A stainless spill tub in a bench instrument hangs on pins at its left side. On its right it needs two fixing points, which are this part; 1,000 a year.

The tub's right wall is upright, 1 mm thick, of 304. Beside it stand two hexagonal pillars, 7 mm across flats, with an M4 thread in the top. Take the pillar's top as z 0 and the wall's outer face as x 0: the thread's centre is at x 7. The tub slopes, so its bottom edge lies at z 4 at one pillar and z 11 at the other. One part must suit both places.

The screw's head is 7.6 mm in diameter. The outer cover leaves 15 mm beside the wall. Allow 50 N downward on each point when somebody cleans the tub. Bleach and acid may run down here, and no hole may pierce the tub.

Since the tub must stay whole, the lug is spot welded to its outside. It is 304 like the wall, which welds cleanly. Both bear a splash that is soon rinsed off, but bleach and hydrochloric acid pit 304 where they stand, and the gap between lug and wall would hold them. So after welding this gap must be closed all round with a bead of neutral-curing silicone, and a spill here must soon be wiped off: pull the mains plug, take off the outer cover and go over lug and wall several times with a cloth wetted with clean water. Pour no water in, for the electrics lie under the same cover. Laser cutting and one bend make it from 1 mm sheet.

It is an angle 20 mm wide. The upright leg is 25 mm high; at the higher end of the tub it still overlaps the wall by 14 mm, enough to weld on, so one lug fits both places. The foot reaches 13 mm out, inside the 15 mm available, with a 4.5 mm hole at 7 mm. The screw head ends 3.2 mm from the wall and clears the inside of the bend.

A load of 50 N acts 6.5 mm from the middle of the upright leg: 325 N mm on a section of 20 x 1 mm gives 98 MPa, about half of what 304 bears before it yields.

The part in OpenSCAD (millimetres):

```openscad
// Liner lug. Spot welded to the liner's right wall.

$fn = 96;
eps = 0.01;

LINER_T = 1;
LUG = [13, 20, 25];
LUG_HOLE = 7;
CLEAR_M4 = 4.5;

reach = LUG[0];
w = LUG[1];
h = LUG[2];

function arc(centre, r, from, to, steps = $fn / 4) =
    [for (k = [0 : steps])
        let (a = from + (to - from) * k / steps)
        centre + r * [cos(a), sin(a)]];

// Section of an angled sheet, with a bend of one thickness' radius.
module bent(reach, h, t) {
    centre = [2 * t, 2 * t];
    polygon(concat(
        [[0, h]],
        arc(centre, 2 * t, 180, 270),
        [[reach, 0], [reach, t]],
        arc(centre, t, 270, 180),
        [[t, h]]
    ));
}

difference() {
    rotate([90, 0, 0])
        linear_extrude(height = w, center = true)
            bent(reach, h, LINER_T);

    translate([LUG_HOLE, 0, -eps])
        cylinder(d = CLEAR_M4, h = LINER_T + 2 * eps);
}
```
